Each wheel of a push-along toy turns on a fixed 4 mm axle, and this is the piece between axle and tyre. The datum is the 7 mm face on the chassis that it runs against; the axle's head, 6.5 mm across and 1.2 mm thick with its edges rounded by 0.3 mm, has its underside 11.3 mm out. The axle is pressed into the chassis through this piece, and its knurled end is up to 4.15 mm across. The soft tyre is 14.5 mm wide, centred about 8.2 mm out, with a 22.8 mm bore and an inner hollow 8.9 mm wide and 33.6 mm across. A disc 21.4 mm across and 1.4 mm thick at its edge has to cover the axle's head. The wheel may carry 129 N and be pulled outward with 70 N. With four on each toy, that makes 400,000 a year.

The wheel must neither droop nor rub, so the bearing is as long as the axle allows: 10.9 mm, which leaves 0.4 mm of end play. The tyre's middle lies within that length. A load of 129 N gives 129 / (4 × 10.9) = 3 MPa on average and about 7 MPa at the outer end, which ABS bears on steel without a bush. A 70 N pull presses the boss against the axle's head with about 8 MPa.

The tyre sits on a 23.5 mm rim, stretched by 3 %. A ridge 26.4 mm across and 8.9 mm wide sits in its hollow and keeps it from walking off; the bead stretches 16 % to get over.

The hub is moulded and parted on the ridge's crest, where the tyre hides the gate. A 1.6 mm web and four 1.1 mm ribs join bearing and rim, with both sides cored. The outer face has a 21.5 mm recess, 1.4 mm deep, for the disc.

CAD program (CadQuery, mm):

```python
"""Hub. Heights count outward from its inner end, which stands 0.2 mm, half the end play, off the chassis' face."""

import math
import cadquery as cq

RIB = 1.1
DRAFT = 1.0
CORE_DRAFT = 0.5
PLAY = 0.1
LEAD_IN = 0.3
CORNER_R = 0.6
TYRE_W = 14.5
TYRE_FROM = 0.8
TYRE_WALL = 2.8
BEAD_R = 1.2
HUB_D = 23.5
HUB_W = 14
RIDGE_D, HUB_BORE, HUB_BOSS_D, HUB_RIBS = 26.4, 20.2, 7.4, 4
BEARING_D = 4.2
BEARING_L = 10.9
HUB_CAP_D = 21.4
HUB_CAP_T = 1.4
TYRE_MIDDLE = TYRE_FROM + TYRE_W / 2
HUB_CEILING = BEARING_L - 1.6


def slope(degrees):
    return math.tan(math.radians(degrees))


def peg(d, z0, z1, draft=CORE_DRAFT):
    """A round pin that is d across at z0 and narrows toward z1; a negative draft widens it."""
    high = abs(z1 - z0)
    cone = cq.Solid.makeCone(d / 2, d / 2 - high * slope(draft), high, cq.Vector(0, 0, z0), cq.Vector(0, 0, z1 - z0))
    return cq.Workplane(obj=cone)


def coring(d, z0, z1, draft=DRAFT):
    """A blind hollow from its mouth at z0 to its floor at z1, with a rounded corner."""
    return peg(d, z0, z1, draft).edges(">Z" if z1 > z0 else "<Z").fillet(CORNER_R)


def about(middle, width):
    return middle - width / 2, middle + width / 2


# Turns on its axle and carries the tyre on a ridge
seat, ridge, start = HUB_D / 2, RIDGE_D / 2, TYRE_FROM + BEAD_R / 2
low, high = about(TYRE_MIDDLE, TYRE_W - 2 * TYRE_WALL)
rib_from, rib_to = BEARING_D / 2 + 0.5, HUB_BORE / 2 + 0.5

ribs = (
    cq.Workplane(cq.Plane(origin=(0, 0, HUB_CEILING), xDir=(1, 0, 0), normal=(0, 0, -1)))
    .polarArray((rib_from + rib_to) / 2, 45, 360, HUB_RIBS)
    .rect(rib_to - rib_from, RIB)
    .extrude(HUB_CEILING - low, taper=CORE_DRAFT)
)

hub = (
    cq.Workplane("XZ")
    .polyline([(0, start), (seat - LEAD_IN, start), (seat, start + LEAD_IN), (seat, low), (ridge - PLAY, low + LEAD_IN), (ridge, TYRE_MIDDLE),
               (ridge - PLAY, high - LEAD_IN), (seat, high), (seat, HUB_W), (0, HUB_W)])
    .close()
    .revolve(360, (0, 0, 0), (0, 1, 0))
    .cut(coring(HUB_BORE + 0.6, start, HUB_CEILING))
    .cut(coring(HUB_BORE, HUB_W, BEARING_L))
    .cut(peg(HUB_CAP_D + PLAY, HUB_W - HUB_CAP_T, HUB_W, -DRAFT))
    .union(peg(HUB_BOSS_D, 0, HUB_CEILING, -CORE_DRAFT))
    .union(ribs)
    .cut(peg(BEARING_D, BEARING_L, 0, -CORE_DRAFT))
    .edges("%CIRCLE")
    .filter(lambda e: abs(e.radius() - BEARING_D / 2) < PLAY)
    .chamfer(LEAD_IN)
)

result = hub
```
